This is the middle body of a fanless servo motor: it holds the wound core, carries its heat away and lines up the two end castings, whose joint faces are 104 mm apart. Measured from the front face, a 116 mm spigot enters 6 mm at the front and a 120 mm spigot 6 mm at the rear, both with O-rings; the core, 118.2 mm across (+0.07/-0.035) and 42 mm long, starts at 18 mm and must resist 14 N m with the frame at up to 120 °C. Each casting is held by four M6 screws at x = -37, y = 59 mm from the axis and every 90° from there, the 13 mm heads of four M8 mounting screws stand behind the front casting on a 150 mm circle, at 45° to x and y, and need a straight way for the key past the frame, everything must stay within a 145 mm square, and 3,000 are needed a year.

The outside can be the same from end to end, so I saw the frame from a 6063-T6 extrusion, which needs no draft and conducts heat well. The section is a 130 mm cross with 84 mm wide flats on a 129 mm round. Its open corners clear the M8 heads by 4 mm. The flats give metal for the M6 threads, 15 mm deep at both ends, while the wall over the core stays 5.5 to 6 mm at its thinnest.

Three H7 seats are bored in one chucking, so they share an axis: 116, 118 and 120 mm. They grow toward the rear, so the core enters there and stops on a 1 mm shoulder at 18 mm. The core is 0.13 to 0.27 mm oversize and is shrunk in at 180 °C, with no key. The loosest pair just reaches zero grip near 120 °C, so it holds the torque there only if the core runs hotter than the frame. The tightest averages about 160 MPa of hoop stress, so thin walls may yield slightly; that needs a test. Lead-ins of 0.7 x 1.5 mm protect the O-rings.

The part in OpenSCAD (millimetres):

```openscad
// Frame.

$fn = 96;
eps = 0.01;

HALF = 65;  // half the frame's size across opposite flats
FLAT = 42;  // half the width of each flat side
WAIST_R = 64.5;  // the round between the flats
EDGE_R = 4;
SCREW_AT = [-37, 59];  // housing screws, one on each side, turning like a pinwheel
TAP_DRILL = [[4, 3.3], [6, 5], [8, 6.8]];
FLANGE_T = 16;
SPIGOT_L = 6;
FRONT_SPIGOT_D = 116;
REAR_SPIGOT_D = 120;
FRAME_L = 104;
FRAME_TAP = [15, 18.5];
FRAME_LEAD_IN = [0.7, 1.5];  // for the O-rings: across, along
STACK_AT = 34;  // where the core starts, from the motor's mounting face, which lies FLANGE_T ahead of the frame's front face (z = 0)
STATOR_D = 118;

function pinwheel(x, y) = [[x, y], [-y, x], [-x, -y], [y, -x]];

HOUSING_SCREWS = pinwheel(SCREW_AT[0], SCREW_AT[1]);

// A blind tapped hole that goes down from z = 0.
module tapped_hole(d, thread, depth) {
    core = lookup(d, TAP_DRILL) / 2;
    rotate_extrude()
        polygon([
            [0, eps], [d / 2, eps], [d / 2, -thread], [core, -thread],
            [core, -depth], [0, -depth - core * tan(20)]
        ]);
}

module body_outline() {
    offset(r = EDGE_R) offset(delta = -EDGE_R)
        offset(r = -EDGE_R) offset(delta = EDGE_R) {
            square([2 * HALF, 2 * FLAT], center = true);
            square([2 * FLAT, 2 * HALF], center = true);
            circle(WAIST_R, $fn = 360);
        }
}

FRAME_SHOULDER = STACK_AT - FLANGE_T;
FRAME_BORE = [  // from the rear: spigot seat, stator seat with its shoulder, front spigot seat
    [REAR_SPIGOT_D / 2 + FRAME_LEAD_IN[0], FRAME_L],
    [REAR_SPIGOT_D / 2, FRAME_L - FRAME_LEAD_IN[1]],
    [REAR_SPIGOT_D / 2, FRAME_L - SPIGOT_L - 1],
    [STATOR_D / 2, FRAME_L - SPIGOT_L - 4],
    [STATOR_D / 2, FRAME_SHOULDER],
    [FRONT_SPIGOT_D / 2, FRAME_SHOULDER],
    [FRONT_SPIGOT_D / 2, FRAME_LEAD_IN[1]],
    [FRONT_SPIGOT_D / 2 + FRAME_LEAD_IN[0], 0],
];

module bore() {
    rotate_extrude($fn = 360)
        polygon(concat(
            [[0, FRAME_L + eps], [FRAME_BORE[0][0], FRAME_L + eps]],
            FRAME_BORE,
            [[FRAME_BORE[len(FRAME_BORE) - 1][0], -eps], [0, -eps]]
        ));
}

difference() {
    linear_extrude(FRAME_L) body_outline();
    bore();
    for (p = HOUSING_SCREWS) {
        translate(p)
            rotate([180, 0, 0])
                tapped_hole(6, FRAME_TAP[0], FRAME_TAP[1]);
        translate([p[0], p[1], FRAME_L])
            tapped_hole(6, FRAME_TAP[0], FRAME_TAP[1]);
    }
}
```
